Design a bracket that holds a small stepper motor and a light gate behind a moving carriage. Axes: x forward, y sideways, z up from the motor's shaft height.

- Carriage: flat top at z 34, from x −34 forward, with M3 threads at x −30, y 9 and 24.
- Motor: 42.3 square, 130 g, its flange facing forward at x −80, shaft at y 8.5, z 0. Pilot 22, M3 on a 31 square. A rigid coupling must be able to centre it in height, by 0.4 each way. Torque 0.06 N m.
- Light gate: hangs on two M3 spacers, 14 long, from z 34, at x −57.4, y −1 and 18. It is set on each machine, by at least 1.5 each way along x.
- Another motor below has screws at x −70 and −44, y −25.5 and 0.5, which must stay open from above. Its plate lies at z −18 to −16, from x −75 to the carriage and from y −31.5 to 28.
- The lid's underside is at z 40.

Dry, inside a housing. One per machine, 400 a year.

The motor hangs behind the carriage, and the only free fixing face is on top. An angle does this: a flat top that reaches back from the two screws, and a face folded down for the motor. I laser-cut it from 2 mm galvanised steel and fold it once, with an inner radius of 1.6.

The motor's weight acts about 56 behind the carriage's edge: 1.3 N x 56 mm on a section of 25.65 x 2 gives 4 MPa, so 2 mm is plenty.

All holes in the motor's face are slots, 1 longer than wide, so the coupling can set its height before the screws are tightened. The other motor's plate covers the two lower screws. So the upper two are tightened in place, and the bracket is then drawn off with its motor to tighten the lower two. The gate's two slots allow 2 each way along x.

The top starts at y 4, which leaves the other motor's screw heads free. Only an ear 14 wide runs on to y −6 for the gate's second spacer, and it passes between those screws. The top ends at z 36, under the lid.

CAD program (CadQuery, mm):

```python
"""Z bracket. The motor floats in its slots until the coupling has centred it. The narrow top leaves all four screws of the motor below open from above.
The light gate slides 2 each way in its slots."""

import math
import cadquery as cq

CLEAR = {3: 3.4, 4: 4.5, 5: 5.5}
NEMA_PILOT = 22
Z_MOTOR = dict(side=42.3, pitch=31, length=20, reach=22, deep=4.5)  # NEMA 17
SENSOR_PITCH = 19
SHAFT_X = -21
CAR_TOP = 34
BRACKET_T, BRACKET_R = 2, 1.6
MODULE, PINION_TEETH = 0.5, 24
Z_MOTOR_X = -80
Z_FLOAT = 1
Z_BRACKET_NEAR = 4
Z_BRACKET_SCREWS = [(-30, v) for v in (9, 24)]
COUPLING_PITCH = 1.75
FLAG_NUT_X = -56.5
Z_SWITCH, Z_SENSOR_SLIDE, Z_SENSOR_EAR = 20, 4, 14  # the first only helps to place the light gate, at Z_BEAM_X; then the whole travel in its slots, and the width of its ear
Z_BEAM_X = FLAG_NUT_X - Z_SWITCH * COUPLING_PITCH / (math.pi * MODULE * PINION_TEETH)
PINION_R = MODULE * PINION_TEETH / 2
ROD_D = 6
RACK_V = ROD_D / 2 - MODULE
PINION_V = RACK_V + PINION_R


def block(x0, x1, y0, y1, z0, z1):
    return cq.Workplane(origin=(x0, y0, z0)).box(x1 - x0, y1 - y0, z1 - z0, centered=False)


def motor_cutout(motor, plane, slide, depth, angle=0):
    """Slots for the pilot and screws of a NEMA flange, which slides so far at that angle."""
    pilot, screw = NEMA_PILOT + 0.2, CLEAR[3]
    return (
        cq.Workplane(plane)
        .slot2D(slide + pilot, pilot, angle)
        .rarray(motor["pitch"], motor["pitch"], 2, 2)
        .slot2D(slide + screw, screw, angle)
        .extrude(depth)
    )


t, half, top = BRACKET_T, Z_MOTOR["side"] / 2, CAR_TOP + BRACKET_T
near, far = Z_BRACKET_NEAR, PINION_V + half
middle = (near + far) / 2

# top and motor plate, bent from one sheet
bracket = (
    cq.Workplane("XZ", origin=(0, near, 0))
    .polyline([
        (SHAFT_X, top),
        (Z_MOTOR_X, top),
        (Z_MOTOR_X, -half),
        (Z_MOTOR_X + t, -half),
        (Z_MOTOR_X + t, CAR_TOP),
        (SHAFT_X, CAR_TOP),
    ])
    .close()
    .extrude(-(far - near))
    .edges(cq.selectors.NearestToPointSelector((Z_MOTOR_X, middle, top)))
    .fillet(BRACKET_R + t)
    .edges(cq.selectors.NearestToPointSelector((Z_MOTOR_X + t, middle, CAR_TOP)))
    .fillet(BRACKET_R)
)
bracket = bracket.union(
    block(Z_BEAM_X - Z_SENSOR_EAR / 2, Z_BEAM_X + Z_SENSOR_EAR / 2, PINION_V - SENSOR_PITCH / 2 - 5, near, CAR_TOP, top)  # ear for the light gate
)
bracket = bracket.union(block(Z_MOTOR_X, Z_MOTOR_X + t, PINION_V - half, near, -half, half))

motor_plane = cq.Plane(origin=(Z_MOTOR_X, PINION_V, 0), xDir=(0, 1, 0), normal=(1, 0, 0))
bracket = bracket.cut(motor_cutout(Z_MOTOR, motor_plane, Z_FLOAT, t, 90))

screw_holes = (
    cq.Workplane("XY", origin=(0, 0, top))
    .pushPoints(Z_BRACKET_SCREWS)
    .circle(CLEAR[3] / 2)
    .extrude(-t)
)
sensor_slots = (
    cq.Workplane("XY", origin=(Z_BEAM_X, PINION_V, top))
    .rarray(1, SENSOR_PITCH, 1, 2)
    .slot2D(Z_SENSOR_SLIDE + CLEAR[3], CLEAR[3])
    .extrude(-t)
)

result = bracket.cut(screw_holes).cut(sensor_slots)
```
